A two-module belt axis takes all its drive through this shaft, 17 Nm in both directions at up to 200 rpm, and 150 are made a year. Measured from the middle of its pulley (bore 38 H7, 14 wide, 5 mm keyway), two bearings of 35 bore and 9 width have their inner faces at ±9, with a 1 mm disc and a 1 mm shim (bores 35.3 and 35.1) between pulley and bearing, and covers with 12.5 mm holes lie from 20 to 24 on both sides. On one side a steel hub is clamped on a 10 h7 end that reaches 48, with a 3 x 3 x 14 key and an M4 thread in the end face, and its belt pulls sideways with up to 800 N at 39.5; on the other, a coupling hub of 12 mm bore grips from 25.5 to 36.5.

The 10 mm end decides the material. In the plain section 17 Nm gives 87 MPa of shear; in the 8.2 mm circle beside the keyway it gives 157 MPa. The hub's pull bends the step at 24 mm by 800 x 15.5 = 12.4 Nm, another 126 MPa. With the torque reversing, I take quenched and tempered 42CrMo4, turned, with milled keyways and ground seats.

The pulley seat is 38.06 mm for a shrink fit, with a keyway for a 5 x 5 x 12 key. Its shoulders stop the discs. The journals are 35.01 mm, and 34.8 mm reliefs beside the seat let the grinding wheel run out.

Both sides leave the bearings at 12 mm, with R1 at the root, and pass the covers with 0.25 mm all round. The input side steps down to 10 mm with R0.6, level with its cover's outer face.

CAD program (FreeCAD, mm):

```python
"""Input shaft."""

import math
import FreeCAD as App
import Part
from FreeCAD import Vector

LEAD_IN, EDGE = 0.5, 0.3        # chamfers on bores and shaft ends; broken edges
PITCH = {3: 0.5, 4: 0.7, 5: 0.8}
PULLEY_W = 14
PULLEY_BORE = 38
FLANGE_T = 1
SHIM_T = 1
BEARING_BORE = 35
BEARING_W = 9
BEARING_Y = PULLEY_W / 2 + FLANGE_T + SHIM_T                        # inner face
RING_Y = BEARING_Y + BEARING_W
HOUSING_W = 54
COVER_RECESS = 3
SEAT_D, JOURNAL_D, JOURNAL_END = PULLEY_BORE + 0.06, BEARING_BORE + 0.01, RING_Y + 1        # s6 and k5
RELIEF_D = 34.8
STUB_D, STUB_R = 12, 1                                              # through the covers and into the couplings
INPUT_D, INPUT_R, INPUT_FROM, INPUT_END = 10, 0.6, HOUSING_W / 2 - COVER_RECESS, HOUSING_W / 2 + 21
INPUT_KEY = (3, 14, 1.8)                                            # side, length, depth in the shaft
INPUT_THREAD, INPUT_DRILL = 8, 11                                   # M4 in the end
PULLEY_KEY = (5, 12, 3)
KEY_FIT = 0.02
INPUT_KEY_AT = INPUT_END - 8.5
HUB_L = 11
HUB_Y = HOUSING_W / 2 - COVER_RECESS + 1.5                          # its screw passes the housing's side
STUB_END = HUB_Y + HUB_L
SIDES = (-1, 1)


def circles(shape, d, z):
    """The circular edges of diameter d at height z."""
    return [e for e in shape.Edges if isinstance(e.Curve, Part.Circle)
            and abs(e.Curve.Radius - d / 2) < 1e-4 and abs(e.Curve.Center.z - z) < 1e-4]


def shaft_keyway(key, at, d):
    """The seat of a key on the +y side of a shaft along z."""
    side, length, depth = key
    y = d / 2 - depth
    r = (side - KEY_FIT) / 2
    low, high = at - length / 2, at + length / 2
    a, b = Vector(r, y, low + r), Vector(r, y, high - r)
    c, e = Vector(-r, y, high - r), Vector(-r, y, low + r)
    slot = Part.Wire([
        Part.LineSegment(a, b).toShape(),
        Part.Arc(b, Vector(0, y, high), c).toShape(),
        Part.LineSegment(c, e).toShape(),
        Part.Arc(e, Vector(0, y, low), a).toShape(),
    ])
    return Part.Face(slot).extrude(Vector(0, side, 0))


def blind_hole(z, d, depth):
    """A drilled hole with its 118 degree point, going down from z."""
    point = d / 2 * math.tan(math.radians(90 - 118 / 2))
    hole = Part.makeCylinder(d / 2, depth, Vector(0, 0, z - depth))
    return hole.fuse(Part.makeCone(0, d / 2, point, Vector(0, 0, z - depth - point)))


def tapped_hole(z, d, thread, drill):
    """A blind thread, and the core hole below it."""
    core = blind_hole(z, d - PITCH[d], drill)
    return core.fuse(Part.makeCylinder(d / 2, thread, Vector(0, 0, z - thread))).removeSplitter()


def shaft_keys(ends):
    """Each key of a shaft with these stub ends: its sizes, its place along the axis, and the diameter there."""
    return [(PULLEY_KEY, 0, PULLEY_BORE)] + [(INPUT_KEY, INPUT_KEY_AT, INPUT_D) for end in ends if end == INPUT_END]


def pulley_shaft(*ends):
    """Pulley seat, two journals, and a stub out to each of the ends."""
    shaft = Part.makeCylinder(JOURNAL_D / 2, 2 * JOURNAL_END, Vector(0, 0, -JOURNAL_END))
    shaft = shaft.makeChamfer(LEAD_IN, [e for e in shaft.Edges if isinstance(e.Curve, Part.Circle)])
    seat = Part.makeCylinder(SEAT_D / 2, PULLEY_W, Vector(0, 0, -PULLEY_W / 2))
    seat = seat.makeChamfer(EDGE, [e for e in seat.Edges if isinstance(e.Curve, Part.Circle)])
    shaft = shaft.fuse(seat).removeSplitter()
    for s in SIDES:
        start, axis = Vector(0, 0, s * PULLEY_W / 2), Vector(0, 0, s)
        width = BEARING_Y - PULLEY_W / 2
        relief = Part.makeCylinder(SEAT_D / 2, width, start, axis)
        relief = relief.cut(Part.makeCylinder(RELIEF_D / 2, width, start, axis))
        shaft = shaft.cut(relief)
    shaft = shaft.removeSplitter()
    for end in ends:
        root = math.copysign(JOURNAL_END, end)
        if end == INPUT_END:
            steps = [(STUB_D, STUB_R, root, INPUT_FROM), (INPUT_D, INPUT_R, INPUT_FROM, end)]
        else:
            steps = [(STUB_D, STUB_R, root, end)]
        for d, r, start, stop in steps:
            stub = Part.makeCylinder(d / 2, abs(stop - start), Vector(0, 0, start), Vector(0, 0, stop - start))
            shaft = shaft.fuse(stub).removeSplitter()
            shaft = shaft.makeFillet(r, circles(shaft, d, start))
        shaft = shaft.makeChamfer(LEAD_IN, circles(shaft, d, end))
        if end == INPUT_END:
            shaft = shaft.cut(tapped_hole(end, 4, INPUT_THREAD, INPUT_DRILL))
    for key, at, d in shaft_keys(ends):
        shaft = shaft.cut(shaft_keyway(key, at, d))
    return shaft.removeSplitter()


result = pulley_shaft(INPUT_END, -STUB_END)
Part.show(result)
```
